One plate carries all the electrics of a small electric trolley. Datum: the middle of its mounting face; x runs right, seen from the rear, and y up.

It lies on M4 nuts at (±182.8, ±85), on the front of two uprights 340 mm apart inside. Everything mounts on its rear side, between them:
- a board of 160 × 90 at y 48 and one of 130 × 84 at y −52, on pressed-in standoffs 5 mm in from their corners;
- fuse holders at (−105, −70), (−105, 40) and (−143, −20), M4 studs 17 mm either side;
- a contactor at (110, −40), studs 23 mm either side.

Ten leads, up to 3 mm thick, come down 31 mm behind the face, every 11 mm from x −90 to −123 and 90 to 145. Their weight must not hang on the plugs. Water may drip from above. Room: 40 mm rearward, 145 upward. Build 20 yearly.

Drips and hanging leads call for more than a flat plate. The top is folded rearward into a shelf 324 mm wide, which passes between the uprights with 8 mm a side and roofs the boards about 15 mm above the upper one.

The shelf's edge turns up into a lip whose face stands 29.6 mm from the mounting face, where a 3 mm lead centred at 31 mm lies against it. Ten pairs of slots, each with a 3 mm web between, take cable ties, so the lip carries the leads' weight.

The roof ends at that lip, but the contactor's tabs reach 35 mm rearward. They stand 5 mm past it, under the leads, where drips would land on live metal. A deeper roof would stand in the leads' way, so the wiring's designer is asked for 6.3 mm push-on terminals on all four tabs, each with a rubber boot that covers the tab's full 9 mm and closes round its wire. They are right-angled, because only 5 mm of the room is left behind the tabs. The wiring still lacks these terminals and boots, and the contactor must not be powered without them.

The loads are small, so 1.52 mm aluminium does. 5052-H32 folds over a 2 mm inside radius without cracking. The plate is 387 × 210 mm, enough to reach the nuts. Windows behind both boards save about 60 g. Standoffs and studs are pressed into 4.2 and 4 mm holes, all laser-cut with the outline.

The model, in CadQuery:

```python
"""Board plate. Its rear face, which lies on the uprights' nuts, is z = 0; a shelf at the top sheds drips past the boards, and its lip takes the leads' weight."""

import math
import cadquery as cq

SIDES = (-1, 1)  # left and right, seen from the rear; the leads' names count from the front


def tan(angle):
    return math.tan(math.radians(angle))


def cos(angle):
    return math.cos(math.radians(angle))


TUBE = 25.4
UPRIGHT_DEEP = 38.1
CLEAR = {3: 3.4, 3.5: 3.8, 4: 4.5, 5: 5.5, 6: 6.6, 8: 8.4, 10: 10.5}  # clearance holes
RIVET_NUT = {4: dict(hole=6, body=5.9, head=9, rim=1, behind=5.7, thread=4.5, neck=4.7), 6: dict(hole=9, body=8.9, head=13, rim=1.5, behind=8.2, thread=6.5, neck=7.2)}  # behind: the wall, once set
STANDOFF = {4: dict(long=30, stud=8, flats=7, deep=8), 6: dict(long=25, stud=12, flats=10, deep=12)}
UPRIGHT_Y = 655  # front face of the uprights
BODY_HALF, FLARE = 176, 4.5  # half width over the castors; each side spreads to the rear
CHEEK_T = 2.4
RAIL_IN = CHEEK_T + STANDOFF[4]["long"] + RIVET_NUT[4]["rim"] + TUBE / 2  # from the cheek's face to the rail's middle
TOP_BAR_Y = UPRIGHT_Y + UPRIGHT_DEEP / 2
UPRIGHT_X = round(BODY_HALF + TOP_BAR_Y * tan(FLARE) - RAIL_IN / cos(FLARE), 1)
ALU_R = 2
STANDOFF_HOLE = 4.2
BOARD_PLATE_H = 210
BOARD_PLATE_T = 1.52
BOARD_PLATE_SCREW = 85
BOARD_T = 1.6
BOARD_LIFT = 8
BOARD_HOLE_IN = 5
BOARD_WINDOW_IN = 12
BOARDS = {"Drive board": ((130, 84), -52), "Control board": ((160, 90), 48)}  # size, and height on the board plate
FUSES_AT, CONTACTOR_AT = {"Main fuse": (-105, -70), "Logic fuse": (-105, 40), "Charge fuse": (-143, -20)}, (110, -40)
SHELF_W, SHELF_UP, LIP_UP, TIE_UP, TIE_WEB, TIE_SLOT = 324, 109, 130, 121, 3, (2.6, 3.5)  # the roof over the electrics, and the lip that the long leads are tied to; the contactor's tabs reach past both, so their terminals need boots
LONG_LEADS = {-1: ("right cell", "right grip", "range finder", "stop"), 1: ("left cell", "left grip", "radar", "key", "green lamp", "red lamp")}  # tied on either side of the boards
TIE_FROM = 90
TIE_STEP = 11
PLUG_CLEAR, LEAD = 13, 3  # from a plug to its lead's bend; a sheathed lead of two or four cores
SIGNAL_TOP = 10
FUSE_EAR = 17
CONTACTOR_EAR = 23

BOARD_HOLES = {name: [(a * (size[0] / 2 - BOARD_HOLE_IN), b * (size[1] / 2 - BOARD_HOLE_IN)) for a in SIDES for b in SIDES] for name, (size, up) in BOARDS.items()}
BOARD_POSTS = [(x, y + BOARDS[name][1]) for name in BOARDS for x, y in BOARD_HOLES[name]]
PLATE_STUDS = [(x + way * FUSE_EAR, y) for x, y in FUSES_AT.values() for way in SIDES] + [(CONTACTOR_AT[0] + way * CONTACTOR_EAR, CONTACTOR_AT[1]) for way in SIDES]
LIP_FACE = BOARD_LIFT - BOARD_PLATE_T + BOARD_T + SIGNAL_TOP + PLUG_CLEAR - LEAD / 2
TIES_AT = {name: (side * (TIE_FROM + k * TIE_STEP), TIE_UP) for side, names in LONG_LEADS.items() for k, name in enumerate(names)}

half = BOARD_PLATE_T / 2
under, over = SHELF_UP - half, SHELF_UP + half  # the shelf's two faces
near = cq.selectors.NearestToPointSelector
shelf = (
    cq.Workplane("YZ")
    .polyline([
        (BOARD_PLATE_H / 2, -BOARD_PLATE_T),
        (over, -BOARD_PLATE_T),
        (over, LIP_FACE - BOARD_PLATE_T),
        (LIP_UP, LIP_FACE - BOARD_PLATE_T),
        (LIP_UP, LIP_FACE),
        (under, LIP_FACE),
        (under, 0),
        (BOARD_PLATE_H / 2, 0),
    ])
    .close()
    .extrude(SHELF_W / 2, both=True)
    .edges(near((0, under, 0)) + near((0, over, LIP_FACE - BOARD_PLATE_T)))
    .fillet(ALU_R)
    .edges(near((0, over, -BOARD_PLATE_T)) + near((0, under, LIP_FACE)))
    .fillet(ALU_R + BOARD_PLATE_T)
)
tie_slots = (
    cq.Workplane("XY", origin=(0, 0, LIP_FACE))
    .pushPoints([(x + way * (TIE_WEB + TIE_SLOT[0]) / 2, y) for x, y in TIES_AT.values() for way in SIDES])
    .rect(*TIE_SLOT)
    .extrude(-BOARD_PLATE_T)
    .edges("|Z")
    .fillet(0.4)
)
shelf = shelf.cut(tie_slots)

plate = (
    cq.Workplane("XY")
    .rect(2 * UPRIGHT_X + TUBE - 4, BOARD_PLATE_H)
    .extrude(-BOARD_PLATE_T)
    .edges("|Z")
    .fillet(6)
)
for (long, high), z in BOARDS.values():
    window = (
        cq.Workplane("XY")
        .center(0, z)
        .rect(long - 2 * BOARD_WINDOW_IN, high - 2 * BOARD_WINDOW_IN)
        .extrude(-BOARD_PLATE_T)
        .edges("|Z")
        .fillet(10)
    )
    plate = plate.cut(window)
plate = (
    plate
    .rarray(2 * UPRIGHT_X, 2 * BOARD_PLATE_SCREW, 2, 2)
    .hole(CLEAR[4])
    .pushPoints(BOARD_POSTS)
    .hole(STANDOFF_HOLE)
    .pushPoints(PLATE_STUDS)
    .hole(4)
)

result = plate.union(shelf)
```
